In a light tailstock, an M10 screw with a pointed end supports the work. This plate guides the screw's rear, 38 mm above the foot on which the plate stands, against up to 60 N sideways. Its inner face lies on a block, and four M5 screws pass through both, 21.5 mm to each side of the axis and 17 above or 27 below it. From below, the foot offers two M5 screws at ±11 mm and a 4 mm dowel in the middle, on a line 7.5 mm outside the inner face. M8 clamp nuts, 15 mm over their corners and reaching 8.4 mm above the foot, must turn with a spanner 27 mm out from that face. 300 a year.

The clamp nuts set the limits. A 15 mm plate puts the foot's screws in the middle of its edge and leaves 12 mm to the nuts' axes, or 4.5 mm to their corners. The heads of the two lower tie screws would stand 5 mm out and block them, so those are sunk 5.5 mm into the outer face. The upper two are well above the nuts and stay on the surface.

PVC is hard enough as a guide for a screw turned by hand: 60 N on a 10.2 mm hole 15 mm long gives 0.4 N/mm². The 0.2 mm of play lets the screw turn freely.

I rout it 60 mm wide and 63 high, with the counterbores up. The lower edge then gets two M5 threads 13 mm deep and a reamed dowel hole, which fixes the plate's place on the foot.

The part in build123d (millimetres):

```python
"""Guide cheek, drawn from the screw's axis with y up from the foot; z = 0 is the outer face, and the face at z = PLATE lies on the block."""

from build123d import *

FRONT = (0, -1, 0)
UP = (0, 0, 1)
DOWN = (0, 0, -1)
BELOW = (Align.CENTER, Align.CENTER, Align.MAX)
SIDES = (-1, 1)
PLATE = 15  # rigid PVC sheet of the frame
CORNER_R = 6
LEAD_IN = 0.5
PITCH = {3: 0.5, 4: 0.7, 5: 0.8, 6: 1, 8: 1.25, 10: 1.5}
CORE = {3: 2.5, 4: 3.3, 5: 4.2, 6: 5, 8: 6.8, 10: 8.5}
CLEAR = {3: 3.4, 4: 4.5, 5: 5.5, 6: 6.6, 8: 9, 10: 10.2}
SINK_D, SINK_DEPTH = {3: 6.5, 4: 8, 5: 9.5}, {3: 3, 4: 4.5, 5: 5.5}
TAP_DEPTH = {3: 10, 4: 13, 5: 15}
DOWEL_D = 4
DOWEL_HOLE_DEPTH = 8.5
END_H = 60
TABLE_Z = END_H + PLATE
A_Z = 128
CHEEK_Z = TABLE_Z + PLATE
TAIL_BOLT_Y = 21.5
TAIL_CHEEK_L, TAIL_CHEEK_TOP = 60, 153
LOW_TIES, HIGH_TIES = ([(s * TAIL_BOLT_Y, z) for s in SIDES] for z in (-27, 17))  # from the axis; the low ones are sunk, to let the nuts turn
TAIL_CHEEK_SCREWS = (-11, 11)


def place(x, y, z, way=UP, side=None):
    """A location whose z points along way and whose x points along side."""
    return Plane(origin=(x, y, z), x_dir=side, z_dir=way).location


def on(z, spots):
    return [(x, y, z) for x, y in spots]


def outline(*corners):
    """A polygon from corners (x, y) or (x, y, radius)."""
    area = sum(a[0] * b[1] - b[0] * a[1] for a, b in zip(corners, corners[1:] + corners[:1]))
    with BuildSketch() as shape:
        Polygon(*[c[:2] for c in corners[::1 if area > 0 else -1]], align=None)
        for x, y, r in (c for c in corners if len(c) == 3):
            fillet(shape.vertices().sort_by_distance((x, y, 0))[0], r)
    return shape.sketch


def rectangle(x0, x1, y0, y1, top_r=0, bottom_r=0):
    low, high = ((r,) if r else () for r in (bottom_r, top_r))
    return outline((x0, y0, *low), (x1, y0, *low), (x1, y1, *high), (x0, y1, *high))


def drill(points, d, depth, way=UP):
    with Locations(*[place(*p, way) for p in points]):
        Cylinder(d / 2, depth, align=BELOW, mode=Mode.SUBTRACT)


def tap_blind(points, m, way=UP, depth=None):
    depth = depth or TAP_DEPTH[m]
    drill(points, m, depth, way)
    drill(points, CORE[m], depth + 3 * PITCH[m], way)


def counterbore(points, m, depth=PLATE, way=UP):
    drill(points, CLEAR[m], depth, way)
    drill(points, SINK_D[m], SINK_DEPTH[m], way)


def seat(points, d, depth, way=UP):
    """A bore that fits, with its lead-in."""
    with Locations(*[place(*p, way) for p in points]):
        Cylinder(d / 2, depth, align=BELOW, mode=Mode.SUBTRACT)
        Cone(d / 2 - LEAD_IN, d / 2 + LEAD_IN, 2 * LEAD_IN, align=BELOW, mode=Mode.SUBTRACT)


def dowel_holes(points, way, depth=DOWEL_HOLE_DEPTH):
    seat(points, DOWEL_D, depth, way)


CHEEK_BOTTOM = CHEEK_Z - A_Z


def tail_cheek_blank():
    extrude(rectangle(-TAIL_CHEEK_L / 2, TAIL_CHEEK_L / 2, CHEEK_BOTTOM, TAIL_CHEEK_TOP - A_Z, CORNER_R), PLATE)
    tap_blind([(x, CHEEK_BOTTOM, PLATE / 2) for x in TAIL_CHEEK_SCREWS], 5, FRONT, 13)
    dowel_holes([(0, CHEEK_BOTTOM, PLATE / 2)], FRONT)


with BuildPart() as cheek:
    tail_cheek_blank()
    drill(on(PLATE, HIGH_TIES), CLEAR[5], PLATE)
    counterbore(on(0, LOW_TIES), 5, PLATE, DOWN)
    drill([(0, 0, PLATE)], CLEAR[10], PLATE)

result = cheek.part
```
